Each end of our acid valve takes a 6.35 mm PFA tube, and this ring makes the seal between tube and valve body. Distances are along the tube from the port's end face, outward positive.

- Port mouth: a cone of 20° half-angle, 9.6 mm across at 0 and narrowing to 7.1 at −3.4.
- Tube: passes through the ring into the port.
- Back ferrule: a flat face, 6 to 10.6 mm across, at +2.1 when the nut is finger tight. The nut then drives it 0.85 mm inward.
- Nut: its cavity round the ring is at least 10.9 mm wide.

The back ferrule grips the tube, so this ring doesn't have to hold it. It seals against HF, HCl, sulphuric acid and pure water, at 12.4 bar from −17 to 21 °C or 3.4 bar and 148 °C. Nothing metallic, filled or pigmented may touch them. A valve has two, so we need 6,000 a year.

Sealing is this ring's only task, and it is done by a wedge. The outside is a 20° cone that matches the port's mouth, and the bore is 6.45 to 6.55 mm, so the tube slides through by hand.

When the nut drives the ring 0.85 mm inward, the cone has to give way by 2 × 0.85 × tan 20° = 0.62 mm on the diameter. Only 0.1 to 0.2 mm of that is free play on the tube; the rest presses ring, mouth and tube together.

The nose is 8.1 mm across and starts 2.1 mm inside the port. The mouth's cone goes 1.3 mm deeper, so the ring can't bottom before it is tight. At the other end the cone runs on to 10.6 mm across, and 0.5 mm of it still stands outside the port after tightening.

Natural PFA bears the liquids at 148 °C and is soft enough to seal on itself. At 6,000 a year the ring is injection moulded.

The model, in FreeCAD:

```python
"""Front ferrule.

Z = 0 is the nose, 2.1 mm inside the port's end face when finger tight; Z points outward.
PORT_END and FERRULE_AT are distances from the axis of the valve's stem.
"""

from math import radians, tan

import FreeCAD as App
import Part
from FreeCAD import Vector

SOCKET_D = 6.45
PORT_END = 24.5
MOUTH_D = 9.6
MOUTH_ANGLE = 20
FERRULE_AT = 22.4
FERRULE_D = 10.6
FRONT_L = 4.2


def widened(d, length, angle):
    """The diameter of a cone of that half angle, length further on."""
    return d + 2 * length * tan(radians(angle))


nose = widened(MOUTH_D, FERRULE_AT - PORT_END, MOUTH_ANGLE)
cone = (FERRULE_D - nose) / 2 / tan(radians(MOUTH_ANGLE))

body = Part.makeCone(nose / 2, FERRULE_D / 2, cone)
body = body.fuse(Part.makeCylinder(FERRULE_D / 2, FRONT_L - cone, Vector(0, 0, cone)))
bore = Part.makeCone(SOCKET_D / 2, (SOCKET_D + 0.1) / 2, FRONT_L)

result = body.cut(bore).removeSplitter()
Part.show(result)
```
